The core of a hanging waste grab is a round wall that is both its oil tank and the post to which six pairs of 20 mm cheek plates are welded; 40 are needed a year. Heights are from its lower edge, which stands on the floor plate: a lid seat ring has its top at 388 mm, the 824 mm lid above it has its top at 430 mm, a sight glass boss with a 30 mm spigot enters at 290 mm, and stay plates meet the wall from 675 to 690 mm. The pairs are 60° apart with inner faces 200 mm apart, their inner edges 418 mm from the axis, and each pair pulls outward with up to 78 kN near the floor; the tank must hold 155 l up to the sight glass, and rain and dirt must not collect on the lid.

The cheeks' edges and the lid between them settle the diameter. An outside of 860 mm meets the cheeks, and a 10 mm wall leaves a bore of 840 mm, 8 mm clear all round the lid. Up to the sight glass that holds π × 4.2² × 2.9 = 161 dm³, enough for 155 l beside the pump.

I laser cut the wall flat from S355, roll it shut and weld one seam. The seam falls between two pairs of cheeks, opposite the sight glass hole, so it crosses neither. The wall is 705 mm high, which takes it 15 mm past the stays.

Six openings, 120 by 80 mm with 15 mm corners, start level with the lid seat and end 38 mm above the lid. One lies in the middle of each pair of cheeks, so water and dirt run off the lid and out between them. They are cut in the flat blank, before rolling.

The part in build123d (millimetres):

```python
"""Drum. z = 0 is the plane of the tine hinges; the wall's lower edge, from which the text gives its heights, lies at z = 110."""

from math import cos, radians, sin, tan
from build123d import *

TINES = 6
SECTOR = 360 / TINES
ROOT_GAP = 1  # of a butt weld
WELD_PLAY = 0.4
DRUM_R, DRUM_T, DRUM_TOP = 430, 10, 815  # below the lid it is the oil tank
FLOOR_Z = 90
FLOOR_T = 20
SPACER_T = 12
WEEP_W, WEEP_H, WEEP_CORNER = 120, 80, 15  # lets water and dirt off the lid, one in each bay
LID_Z = 540
LID_T = 30
SIGHT_Z = 400
SIGHT_SPIGOT = 30
SEAT_TOP = LID_Z - LID_T - SPACER_T
WEEP_Z, WEEP_TURN = SEAT_TOP + WEEP_H / 2, WEEP_W / (2 * DRUM_R - DRUM_T)


def polar(r, angle, about=(0, 0)):
    return about[0] + r * cos(radians(angle)), about[1] + r * sin(radians(angle))


CUT = Mode.SUBTRACT
UP = (Align.CENTER, Align.CENTER, Align.MIN)


def disc(d, z0, z1, mode=Mode.ADD):
    """A round step between two heights."""
    with Locations((0, 0, min(z0, z1))):
        Cylinder(d / 2, abs(z1 - z0), align=UP, mode=mode)


def slab(length, width, z0, z1, at=(0, 0), mode=Mode.ADD):
    with Locations((*at, z0)):
        Box(length, width, z1 - z0, align=UP, mode=mode)


with BuildPart() as part:
    disc(2 * DRUM_R, FLOOR_Z + FLOOR_T, DRUM_TOP)
    disc(2 * (DRUM_R - DRUM_T), FLOOR_Z, DRUM_TOP, CUT)
    slab(ROOT_GAP, DRUM_R, FLOOR_Z, DRUM_TOP, (0, DRUM_R), CUT)  # root gap of the seam, drawn without its weld
    with Locations(Pos(0, 0, SIGHT_Z) * Rot(90, 0, 0)):
        disc(SIGHT_SPIGOT + 2 * WELD_PLAY, 0, 2 * DRUM_R, CUT)
    for k in range(TINES):  # cut in the flat, so their sides point at the axis
        for r in (DRUM_R - 3 * DRUM_T, DRUM_R + DRUM_T):
            with BuildSketch(Plane((*polar(r, SECTOR * k), WEEP_Z), (*polar(1, SECTOR * k + 90), 0), (*polar(1, SECTOR * k), 0))):
                RectangleRounded(2 * r * tan(WEEP_TURN), WEEP_H, WEEP_CORNER)
        loft(mode=CUT)

result = part.part
```
